A driven axle turns both wheels of a toy robot's foot; with two feet that makes 400,000 a year. From the gearbox's middle, plastic bearings of 2.65 mm bore lie between 6.6 and 9.2 mm on each side. A gear 2.2 mm wide with a 2.67 mm bore sits from 3.5 to 5.7 mm on one side and must be fixed before the box is closed. The wheels go on afterwards: their blind 1.97 mm bores begin at 9.4 mm and end at 14.5 mm. The axle runs at about 150 rpm on indoor floors. If one wheel is held, the stalled motor puts 70 mN·m through it, with 10.6 N across the axle at the gear.

Three pressed joints need rough seats, yet nothing rough may drag through the soft bearings. The answer is a stepped axle, 29 mm long, headed from C10C wire, which flows easily into the steps, and nickel-plated.

The journals are 2.5 mm and smooth. The ends are only 2 mm, so even with their knurls they pass the 2.65 mm bores, and the wheels are pressed on until the axle meets the floor of their bores. The gear's seat is 2.7 mm and knurled. It lies between the bearings and never enters one.

The gear stops against a 3.6 mm collar. The collar also runs 0.2 mm from the bearing's face and limits side play.

With all 70 mN·m going to one wheel, the 2 mm end sees 70 / 1.57 = 45 MPa in shear. Bending at the gear is about 28 N·mm, or 18 MPa on 2.5 mm. Both are low for steel.

The model, in CadQuery:

```python
"""Axle. Knurled under the gear, which stops on the collar, and under both wheels."""

import cadquery as cq

PLAY = 0.2
LEAD_IN = 0.3
PIN_D = 2
AXLE_L = 29
AXLE_D = 2.5
GEAR_SEAT_D = 2.7
AXLE_COLLAR_D = 3.6
WHEEL_Z = 9.4
OUTPUT_Z = -3.5
OUTPUT_W = 2.2
BOX_HALF = 7.6


def axle_profile():
    r, tip, seat, collar, half = AXLE_D / 2, PIN_D / 2, GEAR_SEAT_D / 2, AXLE_COLLAR_D / 2, AXLE_L / 2
    end, back = ((r, WHEEL_Z - PLAY), (tip, WHEEL_Z + 0.1), (tip, half - 0.2), (tip - 0.2, half), (0, half)), 1 + PLAY - BOX_HALF
    middle = ((r, back), (collar, back), (collar, OUTPUT_Z - OUTPUT_W), (seat, OUTPUT_Z - OUTPUT_W), (seat, OUTPUT_Z), (r, OUTPUT_Z + LEAD_IN))
    return [*((x, -z) for x, z in end[::-1]), *middle, *end]


axle = cq.Workplane("XZ").polyline(axle_profile()).close().revolve(360, (0, 0), (0, 1))

result = axle
```
